Radio gear and tail lights of a small quadcopter need one holder at the stern. Datum: midway between two tail posts, at the underside of the upper plate; +y aft, sizes in mm.

- Posts: hexagons, 3.5 across flats, at x = ±8, with 19 free between the plates.
- The upper plate's fork, 5.6 wide, runs from each post to (±17.3, 5.2). Keep clear of it. A grommet 9.5 across sits at y = −6. The rear ducts' lips, 37.7 in radius about (±43.5, −21), pass close outside the posts.
- Video transmitter: 14.5 × 14.5 board, 3 high with its socket, taped down; its wires leave sideways.
- Its dipole hangs on coax 1.2 thick, and must stand clear of the metal plates.
- Two receiver aerials in tubes 3 across, glued in, at least 60° apart.
- Light board: 56 × 10 × 1, facing aft, with one M2 hole on its centreline, 3.5 above the lower edge. It must not turn.
- Hard landings: 300 m/s² on these few grams.
- Needed: 3,000 a year.

Sockets at compound angles, a tray and a board seat in one piece would need a costly set of slides in a mould. I print it in PETG, upright on its sleeves, with supports under the floor, the light board's ledge, the side frames, the aerial sockets and the arm that carries the dipole's guide.

Two sleeves, 19 mm tall with a 4.3 mm bore, drop over the posts, and a bridge joins them behind the grommet. At 6.7 mm outside they clear the ducts' lips by only 0.2 mm, so they can't be made thicker. The tray floor lies 14.8 mm below the plate. Its open sides are 15.1 mm long, so the transmitter slides in from either side and its wires come out the same way.

The aerial sockets are 6 mm deep and 3.2 mm in bore. They rise 38.5° and splay 46° from aft, which sets the tubes 68.5° apart. The dipole's guide leans back 37.5° and has a 1.5 mm slot, so the coax is laid in from the front. The slot is open and 0.3 mm wider than the coax, so a drop of glue must hold it there.

The light board takes one screw. A ledge 0.1 mm below its lower edge stops it turning. The plate's fork gets 0.3 mm of room.

The part in CadQuery (millimetres):

```python
"""Tail mount. It slides down over the tail posts; the video transmitter goes in through either side."""

from math import cos, radians, sin
import cadquery as cq

MOTOR_X, MOTOR_Y = 43.5, 34.5
DUCT_H = 19
TAIL_X, TAIL_Y = 8, 55.5  # tail posts, from the craft's middle, as are MOTOR_X and MOTOR_Y; the part itself is drawn from the datum
FORM_D = 1.7
BOSS_R = 37
END_AT = 225
POST_BORE = 4.3
LOBE_R = 2.8
BRIDGE_H, BRIDGE_Y, POST_SLEEVE_D = 5, (-1, 2), 6.7
TRAY_W, TRAY_Z, TRAY_WALL, TRAY_PLAY, ARM_T = 18, -14.8, 1.5, 0.3, 5
STRUT_Z, STRUT_H, SEAT_T, SEAT_UP, LEDGE_H = -2.5, 3.5, 2, 2.3, 2.5
AERIAL_ROOT, AERIAL_SPREAD, AERIAL_RISE = (4.7, 3.4, -3.5), 46, 38.5
SOCKET_D = 5.6
SOCKET_L = 6
AERIAL_BORE = 1.6
SOCKET_BORE, SOCKET_LEAD = 3.2, 0.5
DIPOLE_ROOT, DIPOLE_LEAN, GUIDE_D, GUIDE_L, GUIDE_BORE = (0, 12.5, -8.2), 37.5, 4, 4, 1.5
LIGHT_T = 1
LIGHT_Y = 22.5
LIGHT_Z = -7.5
LIGHT_HOLE = 3.5
VTX_W = 14.5


def polar(r, angle, x=0, y=0):
    return x + r * cos(radians(angle)), y + r * sin(radians(angle))


def by_rotor(r, angle):
    """A point at r and angle from the front left rotor's axis."""
    return polar(r, angle, MOTOR_X, -MOTOR_Y)


END = by_rotor(BOSS_R, END_AT)


def bar(a, b, width):
    """A straight strip from a to b."""
    a, b = cq.Vector(*a), cq.Vector(*b)
    side = cq.Vector(a.y - b.y, b.x - a.x).normalized() * (width / 2)
    return cq.Workplane("XY").polyline([a - side, b - side, b + side, a + side]).close()


def aerial_plane(side):
    """At the floor of an aerial tube's socket, z along the tube."""
    x, y, z = AERIAL_ROOT
    run = cos(radians(AERIAL_RISE))
    return cq.Plane(
        origin=(side * x, y, z),
        normal=(side * run * sin(radians(AERIAL_SPREAD)), run * cos(radians(AERIAL_SPREAD)), sin(radians(AERIAL_RISE))),
    )


DIPOLE = cq.Plane(DIPOLE_ROOT, (1, 0, 0), (0, sin(radians(DIPOLE_LEAN)), cos(radians(DIPOLE_LEAN))))
LIGHT = cq.Plane((0, LIGHT_Y, LIGHT_Z), (-1, 0, 0), (0, 1, 0))
TRAY_Y = POST_SLEEVE_D / 2 + TRAY_PLAY + VTX_W / 2

front = POST_SLEEVE_D / 2
back, floor = 2 * TRAY_Y - front, TRAY_Z - TRAY_WALL
ledge, seat, wall = LIGHT_Z - LIGHT_HOLE - 0.1, LIGHT_Z + SEAT_UP, LIGHT_Y - SEAT_T
posts = [(-TAIL_X, 0), (TAIL_X, 0)]

# what an aerial tube's socket leaves open
socket = (
    cq.Workplane("XZ")
    .polyline([
        (0, -SOCKET_L / 2 - 0.5),
        (AERIAL_BORE / 2, -SOCKET_L / 2 - 0.5),
        (AERIAL_BORE / 2, 0),
        (SOCKET_BORE / 2, 0),
        (SOCKET_BORE / 2, SOCKET_L - SOCKET_LEAD),
        ((SOCKET_BORE + SOCKET_LEAD) / 2, SOCKET_L),
        (0, SOCKET_L),
    ])
    .close()
    .revolve(360, (0, 0), (0, 1))
)

# floor, side frames, and the light board's seat and ledge
mount = (
    cq.Workplane("YZ")
    .polyline([(0, floor), (back + 1, floor), (LIGHT_Y + LIGHT_T, ledge - LEDGE_H), (LIGHT_Y + LIGHT_T, ledge), (LIGHT_Y, ledge), (LIGHT_Y, seat), (wall, seat), (0, STRUT_Z)])
    .close()
    .polyline([(front, TRAY_Z), (back, TRAY_Z), (back, seat - STRUT_H), (front, STRUT_Z - STRUT_H - 0.5)])
    .close()
    .extrude(TRAY_W / 2, both=True)
)
mount = mount.cut(
    cq.Workplane("YZ")
    .polyline([(0, TRAY_Z), (back, TRAY_Z), (wall, ledge), (wall, 0), (0, 0)])
    .close()
    .extrude(TRAY_W / 2 - TRAY_WALL, both=True)
)

# arm that carries the dipole's guide and takes the light board's screw
mount = mount.union(
    cq.Workplane("YZ")
    .polyline([(wall, ledge), (wall, seat), (wall - 5, seat), (DIPOLE_ROOT[1] + 1, DIPOLE_ROOT[2] - 0.5), (wall - 5, ledge + 1)])
    .close()
    .extrude(ARM_T / 2, both=True)
)

# bridge under the upper plate
mount = mount.union(
    cq.Workplane("XY", origin=(0, BRIDGE_Y[0], -BRIDGE_H))
    .box(2 * TAIL_X, BRIDGE_Y[1] - BRIDGE_Y[0], BRIDGE_H, centered=(True, False, False))
)
mount = mount.union(cq.Workplane("XY").pushPoints(posts).circle(POST_SLEEVE_D / 2).extrude(-DUCT_H))

# the dipole's coax is laid in from the front
mount = mount.union(cq.Workplane(DIPOLE).circle(GUIDE_D / 2).extrude(GUIDE_L))
mount = mount.cut(
    cq.Workplane(DIPOLE)
    .center(0, -GUIDE_D / 2)
    .slot2D(GUIDE_D + GUIDE_BORE, GUIDE_BORE, 90)
    .extrude(GUIDE_L + 1, both=True)
)

for side in (-1, 1):
    mount = mount.union(
        cq.Workplane(aerial_plane(side)).workplane(offset=-1).circle(SOCKET_D / 2).extrude(SOCKET_L + 1)
    )

# room for the upper plate's fork
for side in (-1, 1):
    mount = mount.cut(
        bar((side * TAIL_X, 0), (side * END[0], -END[1] - TAIL_Y), 2 * (LOBE_R + TRAY_PLAY)).extrude(SOCKET_D)
    )
mount = mount.cut(cq.Workplane("XY").pushPoints(posts).circle(LOBE_R + TRAY_PLAY).extrude(SOCKET_D))

for side in (-1, 1):
    mount = mount.cut(cq.Workplane(obj=socket.val().moved(aerial_plane(side).location)))
mount = mount.cut(cq.Workplane("XY").pushPoints(posts).circle(POST_BORE / 2).extrude(DUCT_H + 1, both=True))
mount = mount.cut(cq.Workplane(LIGHT).circle(FORM_D / 2).extrude(-5.6))

result = mount
```
